On a desktop robot arm, this turning piece carries the shoulder and one of its two motors; 100 are made a year. From its underside on the turning axis, x along the shoulder and z up, the arm's 18.4 mm wide hub turns at z 66.5 between this piece and a separate cheek, whose inner face is at x −9.6. That cheek has holes for 3 mm pegs at y ±13, z 4.25, and at y 0 for a 2.9 mm tapping screw at z 3.5 and an M3 bolt at z 29.5. The motor goes outside at x 14, with a 9 mm boss on the shoulder axis, M3 ear holes at y ±17.5, z 58.5, and a 10 mm shaft that must enter the hub. Below, it stands on a bearing ring 17 to 19.9 mm across at z −1.9, and is turned by a 9 × 6.4 mm tang reaching z 0.7, as does the turning motor's 5 mm shaft inside it, with 2 mm screws at y ±6.3. A groove in the hub, 5.9 to 9.3 mm from its axis and 1.8 deep, needs a 40° wide stop below the axis, for 0.16 N m. Three five-wire leads must be tied here; motors reach 60 °C.

The arm can only go in from the side, past the shaft, so the body is one cheek with floor and walls, open at x −9.6. It is PETG for the motor's heat, printed lying on the cheek with the walls upright.

The cheek is 4.4 mm thick, which lets the shaft stand 5.6 mm into the fork. Ear screws are countersunk inside, where the arm sweeps past. The stop lug stands 1.6 mm out, 1.2 mm into the groove. At 7.6 mm radius it takes 0.16/0.0076 = 21 N if it carries the whole stop.

A cross bolt at z 29.5 closes the fork. A 10 mm strut ends at z 24.5, just below it, and takes most of the pull that would bend the cheeks inward. The bolt still pulls 5 mm above the strut, so it is only snugged, to 0.05 N m: drawn harder, it closes the fork on the arm's hub.

The foot reaches down 1.9 mm to the bearing's inner ring and has a pocket for the tang. A slotted shelf on the rear wall takes the leads' cable tie.

The model, in build123d:

```python
"""Turret body."""

from build123d import *

PLAY = 0.15  # a side, where prints push together
EDGE = 0.4  # chamfer on bed edges, seams and lead-ins
M3 = 3
M3_CLEAR = 3.3
M2_CLEAR = 2.3
TAP3_PILOT = 2.3
LAYER = 0.2  # thicknesses that mate are whole layers
SUNK_HEAD, SUNK_HEAD_H, UNDER_FLUSH = 5.5, 1.65, 0.2  # ISO 7046 M3, let in below the face
NUT_AF = 5.5
NUT_SUNK = 1  # depth of the cross bolt's hexagon seat
PEG_D, PEG_H = 3, 2.4
STOP_IN, STOP_OUT, STOP_SPAN, STOP_DEEP = 6.2, 9, 40, 1.2  # the shoulder's stop lug: radii, degrees, reach into its groove
STRAP_W = 2.5
STRAP_T = 1
STRAP_LOOP = (6.4, 6.6)
STRAP_SLOT = (STRAP_T + 0.6, STRAP_W + 1)
CAN_OFFSET = 8
EAR_PITCH = 35
BOSS_D = 9
SHAFT_D = 5
SHAFT_L = 10
BOSS_HOLE = BOSS_D + 0.5
SOCKET_PLAY = 0.2  # a side, round the turning motor's shaft
BEARING_W = 5
BASE_H = 29.6
LIP_T = 1
BEARING_Z = BASE_H - LIP_T - BEARING_W
HUB_FLANGE_T = 2
HUB_TANG = (9, 6.4)
HUB_SCREW_Y = 6.3
HUB_Z = BEARING_Z - HUB_FLANGE_T
SHAFT_CLEAR, SHAFT_ROOM = SHAFT_D + 2 * SOCKET_PLAY, 0.6  # room round and over the shaft's shoulder and tip: the bearing carries the turret, the shaft only turns it
BASE_MOTOR_Z = HUB_Z - 2 * LAYER
TURRET_Z = BASE_H + 0.9
TURRET_W, TURRET_D, CHEEK_T = 28, 42, 4.4
FORK = TURRET_W / 2 - CHEEK_T
SHOULDER_H, ARCH_H, WALL_H, WALL_T = 66.5, 55, 30.5, 4.5
TURRET_FLOOR, REAR_WALL_T = 8.5, 3
STRUT_T, STRUT_H = 10, 24.5
FOOT_H, HUB_SCREW_Z, HUB_SCREW_BORE = TURRET_Z - BEARING_Z - BEARING_W, 2.6, 4.6
SHELF_OUT, SHELF_T, SHELF_Y = 7, 3.2, 14.6  # where the leads are tied
WINDOW_W, WINDOW_H, WINDOW_Z = 13, 6, 42.2
TURRET_BOLT_Z, LOW_SCREW_Z = 29.5, 3.5
TURRET_PEG = (TURRET_D / 2 - 8, TURRET_FLOOR / 2)
NECK = 9.2
UP = (Align.CENTER, Align.CENTER, Align.MIN)
DOWN = (Align.CENTER, Align.CENTER, Align.MAX)


def at(origin, z, x=None):
    """A place whose z axis points along z."""
    return Location(Plane(origin=origin, z_dir=z, x_dir=x))


def both(x, *rest):
    return [(x, *rest), (-x, *rest)]


def sector(inner, outer, middle, span):
    """Part of a ring about the origin, span degrees long and centred on the angle middle."""
    with BuildSketch() as ring:
        with BuildLine():
            near, far = (CenterArc((0, 0), r, middle - span / 2, span) for r in (inner, outer))
            Line(near @ 0, far @ 0)
            Line(near @ 1, far @ 1)
        make_face()
    return ring.sketch


def stop_lug(angle):
    return sector(STOP_IN, STOP_OUT, angle, STOP_SPAN)


def peg():
    with BuildPart() as pin:
        Cylinder(PEG_D / 2, PEG_H, align=UP)
        chamfer(pin.edges().sort_by(Axis.Z)[-1], EDGE)
    return pin.part


def sunk_hole(depth):
    """Clearance hole and countersink for an M3 screw to ISO 7046, from z = 0 down."""
    r = SUNK_HEAD / 2 + PLAY
    rim = UNDER_FLUSH + SUNK_HEAD_H - (r - M3 / 2)
    with BuildPart() as hole:
        Cylinder(M3_CLEAR / 2, depth, align=DOWN)
        Cylinder(r, rim, align=DOWN)
        with Locations((0, 0, -rim)):
            Cone(M3_CLEAR / 2, r, r - M3_CLEAR / 2, align=DOWN)
    return hole.part


def bridges(span):
    """Two stepped layers above z = 0, so that a ceiling with a screw hole in it prints as straight bridges along x, then y"""
    with BuildPart() as steps:
        Box(span, M3_CLEAR, LAYER, align=UP)
        Box(M3_CLEAR, M3_CLEAR, 2 * LAYER, align=UP)
    return steps.part


def nut_room():
    with BuildSketch() as room:
        RegularPolygon(NUT_AF / 2 + PLAY, 6, major_radius=False)
    return room.sketch


def nut_seat():
    with BuildPart() as seat:
        with BuildSketch() as hexagon:
            add(nut_room())
        extrude(amount=-NUT_SUNK)
        with Locations(Location((0, 0, -NUT_SUNK), (180, 0, 90))):
            add(bridges(NUT_AF + 2 * PLAY))
        extrude(hexagon.sketch, amount=-2 * NUT_SUNK, mode=Mode.INTERSECT)
    return seat.part


def fork_cheek(side):
    """A cheek of the fork with the seat of a 28BYJ-48: boss hole, and ear holes 35 mm apart."""
    inner = Plane.YZ.offset(side * FORK)
    with BuildPart() as cheek:
        with BuildSketch(inner):
            Rectangle(TURRET_D, ARCH_H, align=(Align.CENTER, Align.MIN))
            with Locations((0, ARCH_H)):
                Circle(TURRET_D / 2)
        extrude(amount=side * CHEEK_T)
        chamfer(cheek.faces().sort_by(Axis.X)[-1 if side > 0 else 0].edges(), EDGE)
        with BuildSketch(inner):
            with Locations((0, SHOULDER_H)):
                Circle(BOSS_HOLE / 2)
            with Locations((0, WINDOW_Z)):
                Rectangle(WINDOW_W, WINDOW_H)
            with Locations((0, TURRET_BOLT_Z)):
                Circle(M3_CLEAR / 2)
        extrude(amount=side * CHEEK_T, mode=Mode.SUBTRACT)
        with Locations(*[at((side * FORK, y, SHOULDER_H - CAN_OFFSET), (-side, 0, 0)) for y in (EAR_PITCH / 2, -EAR_PITCH / 2)]):
            add(sunk_hole(CHEEK_T), mode=Mode.SUBTRACT)
        with BuildSketch(inner):  # the shoulder's stop
            with Locations((0, SHOULDER_H)):
                add(stop_lug(-90))
        extrude(amount=-side * (FORK - NECK + STOP_DEEP))
    return cheek.part


with BuildPart() as body:
    add(fork_cheek(1))
    with BuildSketch(Plane.YZ) as walls:  # floor, front wall and rear wall
        Rectangle(TURRET_D, WALL_H, align=(Align.CENTER, Align.MIN))
        with Locations((WALL_T - TURRET_D / 2, TURRET_FLOOR)):
            Rectangle(TURRET_D - WALL_T - REAR_WALL_T, WALL_H, align=Align.MIN, mode=Mode.SUBTRACT)
        with Locations((TURRET_D / 2, WALL_H)):  # shelf for the leads, with round edges
            Rectangle(REAR_WALL_T + SHELF_OUT, SHELF_T, align=Align.MAX)
        fillet(walls.vertices().group_by(Axis.Y)[-1].sort_by(Axis.X)[-2:], 1.2)
    extrude(amount=FORK, both=True)
    with Locations(*both((STRAP_LOOP[0] + STRAP_SLOT[0]) / 2, SHELF_Y, WALL_H)):
        Box(*STRAP_SLOT, SHELF_T, align=DOWN, mode=Mode.SUBTRACT)
    Box(2 * FORK, STRUT_T, STRUT_H, align=UP)  # strut that takes the cross bolt's pull
    # Foot that stands on the bearing's inner ring, with a pocket for the hub's tang
    Cone(FORK - EDGE / 2, FORK - EDGE / 2 + FOOT_H, FOOT_H, align=DOWN)
    with Locations((-FORK, 0, 0)):
        Box(CHEEK_T, TURRET_D, FOOT_H, align=(Align.MAX, Align.CENTER, Align.MAX), mode=Mode.SUBTRACT)
    with Locations((0, 0, BASE_MOTOR_Z + SHAFT_L + 2 * PLAY - TURRET_Z)):
        Box(HUB_TANG[0] + 2 * PLAY, HUB_TANG[1] + 2 * PLAY, SHAFT_L, align=DOWN, mode=Mode.SUBTRACT)
    with Locations((0, 0, BASE_MOTOR_Z + SHAFT_L + SHAFT_ROOM - TURRET_Z)):  # room over the shaft's tip
        Cylinder(SHAFT_CLEAR / 2, SHAFT_L, align=DOWN, mode=Mode.SUBTRACT)
    with Locations((0, 0, STRUT_H)), GridLocations(0, 2 * HUB_SCREW_Y, 1, 2):
        CounterBoreHole(M2_CLEAR / 2, HUB_SCREW_BORE / 2, STRUT_H - HUB_SCREW_Z, STRUT_H + FOOT_H)
    with Locations(at((TURRET_W / 2, 0, TURRET_BOLT_Z), (1, 0, 0), (0, 0, 1))):
        add(nut_seat(), mode=Mode.SUBTRACT)
    with Locations(*[at((-FORK, y, z), (-1, 0, 0)) for y, z in both(*TURRET_PEG)]):
        add(peg())
    with Locations(at((TURRET_W / 2, 0, LOW_SCREW_Z), (1, 0, 0))):  # the pilot of the loose cheek's low screw runs right through
        Cylinder(TAP3_PILOT / 2, TURRET_W, align=DOWN, mode=Mode.SUBTRACT)
        Cone(TAP3_PILOT / 2, TAP3_PILOT / 2 + EDGE, EDGE, align=DOWN, mode=Mode.SUBTRACT)

result = body.part
```
